Slide that closes a needle holder in a surgical robot: a screw pulls it back, and its two rollers squeeze the instrument's handles.

- Datum: screw axis z = 0; x runs toward the tip, open position.
- Ball-guide carriage: 16 × 12 mm, centre x = 97, top face z = −5, M2 threads at y = ±4.
- Nut: 4.8 mm shank for a 3 mm wall at x = 38.5 to 41.5. Its 7.5 mm flange, in front of the wall, has a flat at z = −2.9 that must be kept from turning.
- Rollers: on 2 mm pins at x = 109.2, y = ±9.5; undersides at z = −2.3.
- Room: side walls 12.6 mm apart up to x = 74, then only low walls, topped at z = −5.6. A slider hangs down to z = −2.6 between x = 43.5 and 57.
- Travel 9.6 mm backward; pull 6.5 N at most, 16 N sideways on each roller.
- Ten a year.

Nut and rollers lie 69 mm apart with an instrument between them, so the carrier is a flat plate that passes underneath. It is milled from 6061 aluminium with the nut's wall in one piece, which leaves no joint in the line of pull.

The plate is 2.6 mm thick on the guide carriage, so its top lies 0.1 mm under the rollers. From the wall to x = 76 it is thinned to 2 mm. There it clears the slider by 0.4 mm, and the same floor lies 0.1 mm under the nut's flat and stops it turning.

The pull acts 4 mm above the middle of this thin strip, which is 8 mm wide: 6.5 N × 4 mm / 5.3 mm³ = 5 MPa.

Between the high walls the strip stays narrow. Only ahead of x = 101 does it widen to 24 mm for the roller pins, where it passes 0.6 mm over the low walls at any point of the travel. The two M2 screws are countersunk to keep the top clear. Their 4.5 mm countersinks reach y = ±6.25, and would break 0.35 mm out of the sides of a plate 11.8 mm wide, which could pass between the high walls. So the plate is 13.5 mm wide between x = 87 and 101, which leaves 0.5 mm beside each countersink. This part too passes 0.6 mm over the low walls; fully back, it outgrows the 12.6 mm between the high walls only from x = 76.9, 2.9 mm ahead of their end.

The model, in build123d:

```python
"""Grip carrier."""

import math
from build123d import *

CLEAR = {2: 2.3, 2.5: 2.8, 3: 3.4, 4: 4.5, 5: 5.5, 6: 6.6, 8: 9}
PIN_D = 2
BLOCK_X = 97
BLOCK_TOP = -5
GRIP_PLATE_T = 2.6
NUT_LUG = (38.5, 41.5)
GRIP_NUT_D = 5
GRIP_SCREWS = [(BLOCK_X, 4), (BLOCK_X, -4)]
ROLLER_X = 109.2
ROLLER_Y = 9.5
HANDLE_END = 76
CENTRE = [(0, 0)]
ALONG_X = Plane.YZ  # sketch (y, z), depth x
CUT = Mode.SUBTRACT


def both_sides(half):
    """The corners of an outline that is symmetric about its X axis."""
    return half + [(c[0], -c[1], *c[2:]) for c in reversed(half) if c[1]]


def outline(corners):
    """A sketch through corners (x, y) or (x, y, radius)."""
    spans = []
    for before, corner, after in zip(corners[-1:] + corners[:-1], corners, corners[1:] + corners[:1]):
        point = Vector(*corner[:2])
        if len(corner) == 2:
            spans.append([point])
            continue
        back, on = ((Vector(*c[:2]) - point).normalized() for c in (before, after))
        half = math.radians(back.get_angle(on)) / 2
        reach, rise = corner[2] / math.tan(half), corner[2] / math.sin(half) - corner[2]
        spans.append([point + back * reach, point + (back + on).normalized() * rise, point + on * reach])
    edges = []
    for span, following in zip(spans, spans[1:] + spans[:1]):
        if len(span) == 3:
            edges.append(Edge.make_three_point_arc(*span))
        if (following[0] - span[-1]).length > 1e-6:
            edges.append(Edge.make_line(span[-1], following[0]))
    return Face(Wire(edges))


def rectangle(x0, x1, y0, y1, radius=0):
    return outline([(x, y, radius) if radius else (x, y) for x, y in ((x0, y0), (x1, y0), (x1, y1), (x0, y1))])


def pad(sketch, z0, z1, on=Plane.XY, mode=Mode.ADD):
    extrude(on.offset(z0) * sketch, amount=z1 - z0, dir=on.z_dir, mode=mode)


def pocket(sketch, z0, z1, on=Plane.XY):
    pad(sketch, z0, z1, on, CUT)


def boss(d, z0, z1, at=CENTRE, on=Plane.XY, mode=Mode.ADD):
    with Locations(*[on.location * Pos(x, y, (z0 + z1) / 2) for x, y in at]):
        Cylinder(d / 2, abs(z1 - z0), mode=mode)


def hole(d, z0, z1, at=CENTRE, on=Plane.XY):
    boss(d, z0, z1, at, on, CUT)


def countersink(d, mouth, toward, at=CENTRE, on=Plane.XY):
    """A cone of 90 degrees, d across at the mouth."""
    with Locations(*[on.location * Pos(x, y, mouth) * Rot(0 if toward > mouth else 180, 0, 0) for x, y in at]):
        Cone(d / 2, 0.4, d / 2 - 0.4, align=(Align.CENTER, Align.CENTER, Align.MIN), mode=CUT)


ROLLERS = [(ROLLER_X, ROLLER_Y), (ROLLER_X, -ROLLER_Y)]
GRIP_PLATE_TOP = BLOCK_TOP + GRIP_PLATE_T

# Half the width at the screws is 6.75, which leaves 0.5 beside their countersinks
plan = [(NUT_LUG[0], 4), (84, 4, 4), (87, 6.75, 2), (ROLLER_X - 8, 6.75, 3.2), (ROLLER_X - 2, ROLLER_Y + 2.6, 1),
        (ROLLER_X + 4, ROLLER_Y + 2.6, 2)]
with BuildPart() as part:
    pad(outline(both_sides(plan)), BLOCK_TOP, GRIP_PLATE_TOP)
    pocket(rectangle(NUT_LUG[1], HANDLE_END, -5, 5), BLOCK_TOP + 2, GRIP_PLATE_TOP)
    pad(rectangle(*NUT_LUG, -4, 4), GRIP_PLATE_TOP, 4)
    hole(GRIP_NUT_D, *NUT_LUG, on=ALONG_X)
    hole(PIN_D, BLOCK_TOP, GRIP_PLATE_TOP, ROLLERS)
    hole(CLEAR[2], BLOCK_TOP, GRIP_PLATE_TOP, GRIP_SCREWS)
    countersink(4.5, GRIP_PLATE_TOP, BLOCK_TOP, GRIP_SCREWS)

result = part.part
```
